- Stiffens the upright column of a wafer robot fore and aft, by tying it to the base behind it. Wafer height must repeat within ±0.1 mm.
- Datum: base top, at the column's mid-thickness and outer side face; x rearward, y inward, z up.
- Column: x ±7, with a recess 4 mm deep from z 55 to 187. M4 threads at x 0, z 69, 95, 121, 147 and 173.
- Base: M4 screws come up at (73, 5) and (87, 5), 7.5 mm above its top.
- Outside: cover at y -0.5.
- Inside: lift carriage from y 5.5, above z 30. A turning sleeve, 44 mm across, on an axis at (69, 23), from z 125.
- A belt at z 9 to 15 runs round a pulley at x 42 and is changed from this side.
- Load: 6.5 N, 259 mm behind the column, is 1.7 N m, or 21 N at the base screws.
- Light; 60 a year.

At 21 N strength is no question; the brace is there for stiffness. A flat gusset in the plane of the load gives that in little width. It is milled from 6061-T6 in one piece with its foot, so no joint between them can give.

The web is 4 mm thick. It sits flush in the column's recess and passes the carriage with 1.5 mm to spare. Along the column it is 120 mm high and held by five M4 screws. Their button heads are sunk 2.2 mm, flush with the outside, because the cover is only 0.5 mm away. That leaves 1.8 mm under the heads.

At the base the web would be too thin for M4 threads, so a foot 28 mm long, 10 mm thick and 14 mm high carries them, with 3 mm of metal on each side.

The upper edge slopes down to the rear and stays below the turning sleeve. The lower edge rises from the foot to the column and leaves an opening through which the belt is reached. Its corners have 11 mm radii.

CAD program (OpenSCAD, mm):

```openscad
// Brace. A gusset on the upright's left edge; the lift belt is reached under it.
// Here x points forward, y inward and z up; the brief's datum lies at (12, -33, 10).

$fn = 96;
eps = 0.01;

SCREW = 4;
PITCH = 0.7;
CLEAR = 4.5;
COUNTERBORE = 8;
THREAD_DEPTH = 9;
DRILL_POINT = 0.3;
UPRIGHT_X = 12;
BASE_T = 9;
LEVEL_GAP = 1;
BASE_TOP = LEVEL_GAP + BASE_T;
UPRIGHT_T = 14;
UPRIGHT_REAR = UPRIGHT_X - UPRIGHT_T / 2;
UPRIGHT_FRONT = UPRIGHT_X + UPRIGHT_T / 2;
FRAME_LEFT = -33;
NOTCH_R = 5.5;
BRACE_T = 4;
BRACE_Z = [71, 191];
BRACE_SCREW_Z = [79 : 26 : 183];
BRACE_SINK = 2.2;
BRACE_FOOT_X = [-82, -54];
BRACE_FOOT_T = 10;
BRACE_FOOT_TOP = 24;
BRACE_FOOT_SCREWS = [
    for (side = [-1, 1])
        [(BRACE_FOOT_X[0] + BRACE_FOOT_X[1]) / 2 + side * 7, FRAME_LEFT + BRACE_FOOT_T / 2]
];
REBATE_Y = FRAME_LEFT + BRACE_T;

heel = BRACE_FOOT_X[0];
toe = BRACE_FOOT_X[1];
arch = [[toe, BRACE_FOOT_TOP + NOTCH_R], [UPRIGHT_REAR, BRACE_Z[0]]];

// Blind threads, drilled three pitches deeper; the holes end in the drill's point.
module tap() {
    core = SCREW - PITCH;
    bottom = THREAD_DEPTH + 3 * PITCH;
    rotate_extrude()
        polygon([
            [0, -eps],
            [SCREW / 2, -eps],
            [SCREW / 2, THREAD_DEPTH],
            [core / 2, THREAD_DEPTH],
            [core / 2, bottom],
            [0, bottom + DRILL_POINT * core]
        ]);
}

module counterbore(depth, through) {
    translate([0, 0, -eps]) {
        cylinder(d = CLEAR, h = through + 2 * eps);
        cylinder(d = COUNTERBORE, h = depth + eps);
    }
}

// Seen from the left: x along, z up.
module side() {
    offset(r = -2 * NOTCH_R)
        offset(delta = 2 * NOTCH_R)
            polygon([
                [heel, BASE_TOP],
                [toe, BASE_TOP],
                arch[0],
                arch[1],
                [UPRIGHT_FRONT, BRACE_Z[0]],
                [UPRIGHT_FRONT, BRACE_Z[1]],
                [UPRIGHT_REAR, BRACE_Z[1]],
                [heel, arch[0][1]]
            ]);
}

module brace() {
    difference() {
        translate([0, FRAME_LEFT + BRACE_FOOT_T, 0])
            rotate([90, 0, 0])
                linear_extrude(BRACE_FOOT_T)
                    side();

        translate([heel - 1, REBATE_Y, BRACE_FOOT_TOP])
            cube([UPRIGHT_FRONT - heel + 2, BRACE_FOOT_T, BRACE_Z[1] - BRACE_FOOT_TOP + 1]);

        for (z = BRACE_SCREW_Z)
            translate([UPRIGHT_X, FRAME_LEFT, z])
                rotate([-90, 0, 0])
                    counterbore(BRACE_SINK, BRACE_T);

        for (p = BRACE_FOOT_SCREWS)
            translate([p[0], p[1], BASE_TOP])
                tap();
    }
}

brace();
```
